A sorting robot tips a thin plastic tray over its right side. Two steel arms do the lifting; this part joins them and supports the tray.

Datum: the robot's centre, X forward, Y left.

- Arms: 8 thick, at X 62 and 124, with level tops from Y -85 to 48. Each has M5 threads at Y ±21 for this part and Y ±42 for the tray's screws.
- The tray stands on it at the Y ±42 screws through metal sleeves of 10 diameter. Nothing may stand proud of the top. The ribs under the tray's floor lie on it too; round its outline they reach 5 below the top face, about 1 clear of its edge.
- A moulding stub, 6 across, hangs from the tray at X -23, Y 0, and reaches 5 below the top face.
- Load: 5 kg as far aft as X -100, doubled in a quick stroke. The parcel leaves over the tray's edge at Y -186, which must not sag.
- Room: 350 x 280 about the centre, the front and rear ends arched to a radius of 257, corners of radius 80; 7 free below.
- 4,000 a year.

The arm tops are level, so a flat plate spans them: 6 mm aluminium 5052-H32, cut by laser. Its own four screws are countersunk. Their heads go 2.85 mm deep, which leaves 3.15 under them.

The load sits 162 mm behind the rear arm: 2 x 49 N x 162 mm = 15.9 N m. Counting only the middle 124 mm, less the holes, about 91 x 6 mm resists, and the stress is 29 MPa.

The body runs from X -125 to 144. On the right a wing reaches out to Y -136. It backs the tray where the parcel slides over the edge; without it the thin tray would have to span that distance alone.

Three windows, 56 x 80 and twice 74 x 42 mm, take out about 170 g where little load passes. A 10 mm hole clears the moulding stub. Corners have 12 mm radii.

CAD program (CadQuery, mm):

```python
"""Tray carrier."""

import cadquery as cq

ARM_X = (62, 124)
TRAY_SCREW_Y = 42
TRAY_SPRUE = (-23, 0)
CARRIER_SCREW_Y = 21
SUNK_HOLE = (5.5, 11.2)
CARRIER_X = (-125, 144)
CARRIER_W = 124
CARRIER_T = 6
CARRIER_WINDOW = (-80, 56, 80)
WING_X, WING_Y, WING_WINDOW, WING_PITCH = 110, -136, (-96, 74, 42), 92  # the corners of its edge; its two windows: middle, length, width
TRAY_SCREWS, CARRIER_SCREWS = ([(x, s * y) for x in ARM_X for s in (-1, 1)] for y in (TRAY_SCREW_Y, CARRIER_SCREW_Y))


def carrier_plate():
    """A plate over both arms, with its wing to the right; the tray's ribs are let in round it."""
    (back, front), side = CARRIER_X, CARRIER_W / 2
    return (
        cq.Workplane("XY")
        .polyline([(back, side), (back, -side), (-WING_X, WING_Y), (WING_X, WING_Y), (front, -side), (front, side)])
        .close()
        .extrude(CARRIER_T)
        .edges("|Z")
        .fillet(12)
    )


def windows(points, length, width):
    return (
        cq.Workplane("XY")
        .pushPoints(points)
        .rect(length, width)
        .extrude(CARRIER_T)
        .edges("|Z")
        .fillet(10)
    )


result = (
    carrier_plate()
    .cut(windows([(CARRIER_WINDOW[0], 0)], *CARRIER_WINDOW[1:]))
    .cut(windows([(s * WING_PITCH / 2, WING_WINDOW[0]) for s in (-1, 1)], *WING_WINDOW[1:]))
    .faces(">Z")
    .workplane(origin=(0, 0, CARRIER_T))
    .tag("top")
    .pushPoints(TRAY_SCREWS)
    .hole(SUNK_HOLE[0])
    .workplaneFromTagged("top")
    .pushPoints([TRAY_SPRUE])
    .hole(10)
    .workplaneFromTagged("top")
    .pushPoints(CARRIER_SCREWS)
    .cskHole(SUNK_HOLE[0], SUNK_HOLE[1], 90)
)
```
